A 96-channel pipetting head must shed all its tips by itself; design the plate that pushes them off.

Zero is the underside of the head's block, distances downward. From it hang 96 spigots on a 9 mm grid, twelve by eight, each 5 mm in diameter and 19 mm long. The last 6 mm taper to 4.2 mm and hold the tip, whose rim sits about 13 mm down. Your plate rests against the block. Two rods with M3 threads, 4 mm long, push it from above at 56.5 mm either side of the centre, on the long middle line, and springs draw it back. Stroke is 13.5 mm.

The rods deliver up to 300 N in all, which is only 3 N a tip if every tip lets go together. That is too little to rely on. 150 a year.

Since 300 N will not free 96 tips at once, the plate should meet them in turn. I step its underside by 0.5 mm every column from the ends to the middle. Two columns, sixteen tips, are then pushed at a time, with up to 19 N each.

The plate is 124 x 84 mm, milled from 7.94 mm aluminium. At rest it leaves 5 mm above the tips' rims. After 13.5 mm the middle, which is 2.5 mm thinner, stands 18.9 mm down, level with the spigots' ends, and the outer columns are past them. Holes of 5.4 mm clear the 5 mm spigots but catch the rims.

The worst bending comes last, with 300 N at the middle between rods 113 mm apart. Through a row of holes at 5.44 mm thickness that is about 42 MPa, with a sag near 0.2 mm. The rods screw into two tapped holes. The lower end edges are bevelled by 3.5 mm.

CAD program (CadQuery, mm):

```python
"""Stripper plate. Its underside is stepped, so that it pushes the tips off sixteen at a time, and its middle ends its stroke level with the spigots' ends.
Here z points up, and the underside of the head's block, the brief's zero, lies at z = 410."""

import cadquery as cq

P8 = 7.94
WELL = 9
SIDES = (-1, 1)
BARREL_HALF = 62
BARREL_Z = (410, 460.8)
STRIP_RODS = [(-113 / 2, 0), (113 / 2, 0)]
STRIP_STEP = 0.5
STRIP_BEVEL = 3.5

low, top = BARREL_Z[0] - P8, BARREL_Z[0]
base = cq.Workplane("XY", origin=(0, 0, low))

plate = base.rect(2 * BARREL_HALF, 84).extrude(P8).edges("|Z").fillet(4)
for k in range(1, 6):
    plate = plate.cut(base.rect(2 * WELL * (6 - k), 84).extrude(k * STRIP_STEP))
for side in SIDES:
    bevel = (
        cq.Workplane("XZ")
        .polyline([
            (side * (BARREL_HALF - STRIP_BEVEL), low),
            (side * BARREL_HALF, low),
            (side * BARREL_HALF, low + STRIP_BEVEL),
        ])
        .close()
        .extrude(84 / 2, both=True)
    )
    plate = plate.cut(bevel)
plate = plate.faces(">Z").workplane(origin=(0, 0, top)).pushPoints(STRIP_RODS).hole(3)
plate = plate.faces(">Z").workplane(origin=(0, 0, top)).rarray(WELL, WELL, 12, 8).hole(5.4)

result = plate
```
